- Stands a thin mast upright on a drone's deck. The mast carries a satellite receiver with a compass, which magnetic metal nearby would disturb.
- Mast: carbon rod, 6 mm across, 130 mm long. It can't be drilled.
- Deck: flat, with four M3 threads 19 mm from the mast's axis, 90° apart.
- Load: about 40 g at the mast's top, at 3 g sideways, so roughly 0.2 N m at the deck; besides, constant vibration from the rotors.
- Weather: outdoors, dew and spray.
- Quantity: 4 a year.

The rod can't be drilled, so it is glued into a socket. The bore is 6.2 mm, which leaves 0.1 mm of glue all round, and 15 mm deep. That gives π × 6 × 15 = 283 mm² of bond, ample for 0.2 N m. A countersink at its mouth helps the rod in.

The boss round it is 12 mm across and 18 mm high, with walls of 2.9 mm. A 2 mm fillet joins it to the base, where vibration would otherwise start a crack.

Only four screws need reaching, so the base is a cross and not a disc: toes 9 mm wide and 3 mm thick, with 8 mm radii in the corners between them. An end mill cuts these in one pass round the outline.

Aluminium 6061-T6 is not magnetic, and it mills well from block in small numbers. The bore stops 3 mm above the deck, so the rod stands on solid metal and its height is set without a gauge.

CAD program (FreeCAD, mm):

```python
"""Mast foot."""

import math
import FreeCAD as App
import Part
from FreeCAD import Vector

M3_CLEAR = 3.4
LEAD_IN = 0.5
MAST_D = 6
GLUE_PLAY = 0.2
FOOT_SCREW_R, FOOT_TOE_W, FOOT_T, FOOT_BOSS_D, FOOT_H, FOOT_BLEND = 19, 9, 3, 12, 18, 2
CROTCH_R = 8


def polar(r, angle):
    return r * math.cos(math.radians(angle)), r * math.sin(math.radians(angle))


FOOT_TOES = [polar(FOOT_SCREW_R, 90 * k) for k in range(4)]

# One toe and the rounded corner after it, repeated four times around the mast
w = FOOT_TOE_W / 2
c = w + CROTCH_R
m = c - CROTCH_R * math.sqrt(0.5)
toe = [
    Part.LineSegment(Vector(c, -w, 0), Vector(FOOT_SCREW_R, -w, 0)).toShape(),
    Part.Arc(Vector(FOOT_SCREW_R, -w, 0), Vector(FOOT_SCREW_R + w, 0, 0), Vector(FOOT_SCREW_R, w, 0)).toShape(),
    Part.LineSegment(Vector(FOOT_SCREW_R, w, 0), Vector(c, w, 0)).toShape(),
    Part.Arc(Vector(c, w, 0), Vector(m, m, 0), Vector(w, c, 0)).toShape(),
]
cross = Part.Wire([e.rotated(Vector(0, 0, 0), Vector(0, 0, 1), 90 * k) for k in range(4) for e in toe])

foot = Part.Face(cross).extrude(Vector(0, 0, FOOT_T))
foot = foot.fuse(Part.makeCylinder(FOOT_BOSS_D / 2, FOOT_H)).removeSplitter()

# Blend where the boss meets the top of the toes
boss_root = [e for e in foot.Edges if e.isClosed() and abs(e.CenterOfMass.z - FOOT_T) < 1e-4]
foot = foot.makeFillet(FOOT_BLEND, boss_root)

mast_r = (MAST_D + GLUE_PLAY) / 2
holes = [
    Part.makeCylinder(mast_r, FOOT_H - FOOT_T, Vector(0, 0, FOOT_T)),
    Part.makeCone(mast_r, mast_r + LEAD_IN, LEAD_IN, Vector(0, 0, FOOT_H - LEAD_IN)),
]
for x, y in FOOT_TOES:
    holes.append(Part.makeCylinder(M3_CLEAR / 2, FOOT_T + 2, Vector(x, y, -1)))
for hole in holes:
    foot = foot.cut(hole)

result = foot.removeSplitter()
Part.show(result)
```
